A robot's cable harness runs along its arm in an open groove, 46 mm wide at its mouth and 28 mm deep, and at each end swings out into a free loop that moves with every joint motion. A cover is needed over each mouth of the groove that keeps the harness in without chafing it. It sits on the two lands beside the groove, which are 74 mm wide overall and have M5 threads 29 mm to each side of the centre line, 10 mm from the end of the land; a flat cover over the rest of the groove begins 12 mm behind the threads. With 150 robots a year, 300 are wanted.

The harness rubs wherever it leaves the groove, so the cover must not end in an edge there. I fold it upward by 30°: a flat foot bridges the groove, and a lip flares out 34 mm past the screws, where its edge stands 13 mm clear of the lands. The harness then bears on the outside of the bend, with a radius of 4.8 mm, instead of on a cut edge.

It is 2.28 mm S235 sheet, laser-cut and given one bend. A moulded mouth would be smoother but needs a tool for only 300 pieces.

The width is 74 mm, the same as the lands, so nothing sticks out at the sides. The foot reaches 11 mm behind the screws and stops 1 mm short of the next cover. Two 5.5 mm holes take the M5 screws. The piece is tumbled before painting, which rounds the edges that the cables might still touch.

The part in build123d (millimetres):

```python
"""Harness guard. The flared mouth at each end of the harness groove."""

import math
from collections import namedtuple
from build123d import *

SHEET = 2.28
CLEAR = {3: 3.4, 4: 4.5, 5: 5.5, 6: 6.6, 8: 9, 10: 11, 12: 13.5, 14: 15.5, 16: 18}
RIDGE_X = (120, 475)
WAYS = {"+X": (1, 0, 0), "-X": (-1, 0, 0), "+Y": (0, 1, 0), "-Y": (0, -1, 0), "+Z": (0, 0, 1), "-Z": (0, 0, -1)}
CUT = Mode.SUBTRACT
ON_BASE = (Align.CENTER, Align.CENTER, Align.MIN)


def spot(way, level, p=(0, 0)):
    """The point p of the plane square to way: p is (y, z), (x, z) or (x, y)."""
    return Vector({"X": (level, p[0], p[1]), "Y": (p[0], level, p[1]), "Z": (p[0], p[1], level)}[way[1]])


def seat(way, level, p=(0, 0)):
    """The place of a piece whose z axis points along way."""
    return Plane(spot(way, level, p), x_dir=(0, 1, 0) if way[1] == "X" else (1, 0, 0), z_dir=WAYS[way]).location


def facing(way, edges):
    face = Face(Wire(edges))
    return face if face.normal_at().dot(Vector(WAYS[way])) > 0 else Face(Wire([e.reversed() for e in edges[::-1]]))


def figure(way, level, points):
    """The face inside a polygon; a third number rounds that corner."""
    edges, ends = [], []
    for k, p in enumerate(points):
        here = spot(way, level, p)
        back, on = ((spot(way, level, q) - here).normalized() for q in (points[k - 1], points[(k + 1) % len(points)]))
        r, half = p[2] if len(p) > 2 else 0, math.radians(back.get_angle(on)) / 2
        ends.append((here + back * (r / math.tan(half)), here + (back + on).normalized() * (r / math.sin(half) - r) if r else None, here + on * (r / math.tan(half))))
    for k, (first, middle, last) in enumerate(ends):
        edges.append(Edge.make_line(ends[k - 1][2], first))
        if middle is not None:
            edges.append(Edge.make_three_point_arc(first, middle, last))
    return facing(way, edges)


def pad(face, height, draft=0, edge=0, mode=Mode.ADD):
    """Extrudes a face along its normal, with draft, and rounds the far edge."""
    with BuildPart(mode=Mode.PRIVATE) as feature:
        extrude(face, height, taper=draft)
        if edge:
            fillet(feature.faces().sort_by(Axis((0, 0, 0), face.normal_at()))[-1].edges(), edge)
    add(feature.part, mode=mode)


def rods(way, level, points, d, height, draft=0, mode=Mode.ADD):
    """Round bosses or holes on a plane."""
    with Locations(*(seat(way, level, p) for p in points)):
        if draft:
            Cone(d / 2, d / 2 - height * math.tan(math.radians(draft)), height, align=ON_BASE, mode=mode)
        else:
            Cylinder(d / 2, height, align=ON_BASE, mode=mode)


Fold = namedtuple("Fold", "path thick radius")  # the sheet's middle line (x, z); the inner radius of its bends


def folded(fold, y0, y1):
    """Sheet that is bent along y."""
    path = [Vector(x, z) for x, z in fold.path]
    ways = [(b - a).normalized() for a, b in zip(path, path[1:])]
    sides = {1: [], -1: []}
    for k, p in enumerate(path):
        before, after = ways[max(k - 1, 0)], ways[min(k, len(ways) - 1)]
        across = Vector(-before.Y - after.Y, before.X + after.X) / (1 + before.dot(after))
        turn = before.cross(after).Z
        for side, line in sides.items():
            q = p + across * (side * fold.thick / 2)
            line.append((q.X, q.Y, 0 if abs(turn) < 1e-9 else fold.radius + fold.thick * (turn * side < 0)))
    pad(figure("+Y", y0, sides[1] + sides[-1][::-1]), y1 - y0)


GUARD_SCREWS = [(x, z) for x in (RIDGE_X[0] + 26, RIDGE_X[1] - 26) for z in (-29, 29)]
GUARD = Fold([(-11, SHEET / 2), (12, SHEET / 2), (34, 14)], SHEET, 2.5)

with BuildPart() as part:
    folded(GUARD, -37, 37)
    rods("+Z", 0, [(0, z) for _, z in GUARD_SCREWS[:2]], CLEAR[5], SHEET, mode=CUT)

result = part.part
```
